Job: hold a camera, lamp or probe of up to 1 kg at the end of a balanced, hand-moved arm, and be what the user grips.

Datum is the middle of the rear seating face; X forward, Z up. The arm's upright seats there with a flat strip 10 mm wide. Two M6 screws reach 10 mm past that face at Z ±20, and two 5 mm dowels stand 8 mm out of it at Z ±10. Tools bolt on from below, to an ISO 9409-1-31.5-4-M5 pattern centred at X 40, on a face at Z -50.

Users lean on it with 200 N, or knock it sideways with 50 N. Each 100 g here means 300 g at the counterweight, so mass matters. It may reach 100 mm forward and 25 mm to either side of centre. Clean indoor use; 50 a year.

The block needs depth for threads on two faces, a shape to hold, and little mass. It is milled from 6061 plate, 80 x 40 x 100 mm. Solid it would weigh 0.86 kg. A pocket 35 mm deep from one side leaves 11 mm walls and a 5 mm floor, and, with the holes, brings it to about 0.43 kg. The open rim gives the fingers a grip. A hand leans on the rim and the outside edges with 200 N, and sharp ones would dig into it, so all of them have a 1 mm chamfer. Corners of 8 mm radius suit a stout cutter.

The 11 mm walls are set by the threads: the M6 screws use 10 mm of the rear wall, and the four M5 tool threads go through the bottom one.

The upper dowel fits a round hole of 5.03 mm and locates the block. The lower one runs in an upright slot 6.5 mm long, so it only stops rotation and the two can't fight over their spacing.

The tool face has a 20 mm centring recess, 4 mm deep, and a 5 mm pin hole.

The model, in CadQuery:

```python
"""Tool block. Origin in the middle of the face that seats on the arm's upright."""

import cadquery as cq

LEAD_IN = 0.5  # chamfer on all holes but the threaded ones
CORNER = 8  # inside corners of deep pockets
TOOL_LENGTH, TOOL_THICK, TOOL_HEIGHT = 80, 40, 100
TOOL_WALL, TOOL_FLOOR = 11, 5  # it is hollowed from the +Y side, where the rim gives the fingers a grip
TOOL_EDGE = 1  # chamfer on the rim and all outside edges, as a hand leans on them
TOOL_SCREWS, TOOL_DOWELS = (-20, 20), (-10, 10)  # heights about the middle
TOOL_THREAD = 6
DOWEL_SLIP = 5.03
DOWEL_SLOT = 6.5  # the lower dowel only clocks the block
FLANGE_CIRCLE, FLANGE_THREAD = 31.5, 5  # ISO 9409-1-31.5-4-M5 on the underside, centred by its recess alone
FLANGE_RECESS, FLANGE_RECESS_DEPTH, FLANGE_PIN = 20, 4, 5

rear = cq.Workplane("ZY")  # local x is the height
down = cq.Workplane("YX", origin=(TOOL_LENGTH / 2, 0, -TOOL_HEIGHT / 2))  # local y runs along the block

pocket = (
    cq.Workplane("XZ", origin=(TOOL_LENGTH / 2, TOOL_THICK / 2, 0))
    .rect(TOOL_LENGTH - 2 * TOOL_WALL, TOOL_HEIGHT - 2 * TOOL_WALL)
    .extrude(TOOL_THICK - TOOL_FLOOR)
    .edges("|Y")
    .fillet(CORNER)
)
part = (
    cq.Workplane("XY")
    .box(TOOL_LENGTH, TOOL_THICK, TOOL_HEIGHT, centered=(False, True, True))
    .edges()
    .chamfer(TOOL_EDGE)
    .cut(pocket)
)
rim = part.faces(">Y").val().innerWires()[0]
part = part.newObject(rim.Edges()).chamfer(TOOL_EDGE)

part = (
    part.copyWorkplane(rear)
    .pushPoints([(z, 0) for z in TOOL_SCREWS])
    .hole(TOOL_THREAD, TOOL_WALL)
    .copyWorkplane(rear)
    .pushPoints([(TOOL_DOWELS[1], 0)])
    .cskHole(DOWEL_SLIP, DOWEL_SLIP + 2 * LEAD_IN, 90, TOOL_WALL)
    .copyWorkplane(rear)
    .pushPoints([(TOOL_DOWELS[0], 0)])
    .slot2D(DOWEL_SLOT, DOWEL_SLIP)
    .cutBlind(-TOOL_WALL)
    .edges(
        cq.selectors.BoxSelector(
            (-1, -DOWEL_SLOT / 2, TOOL_DOWELS[0] - DOWEL_SLOT / 2 - 0.1),
            (1, DOWEL_SLOT / 2, TOOL_DOWELS[0] + DOWEL_SLOT / 2 + 0.1),
        )
    )
    .chamfer(LEAD_IN)
)

part = (
    part.copyWorkplane(down)
    .pushPoints([(0, 0)])
    .hole(FLANGE_RECESS, FLANGE_RECESS_DEPTH)
    .faces("<Z")
    .edges("%CIRCLE")
    .chamfer(LEAD_IN)
    .copyWorkplane(down)
    .pushPoints([(0, FLANGE_CIRCLE / 2)])
    .cskHole(FLANGE_PIN, FLANGE_PIN + 2 * LEAD_IN, 90, TOOL_WALL)
    .copyWorkplane(down)
    .polarArray(FLANGE_CIRCLE / 2, 45, 360, 4)
    .hole(FLANGE_THREAD, TOOL_WALL)
)

result = part
```
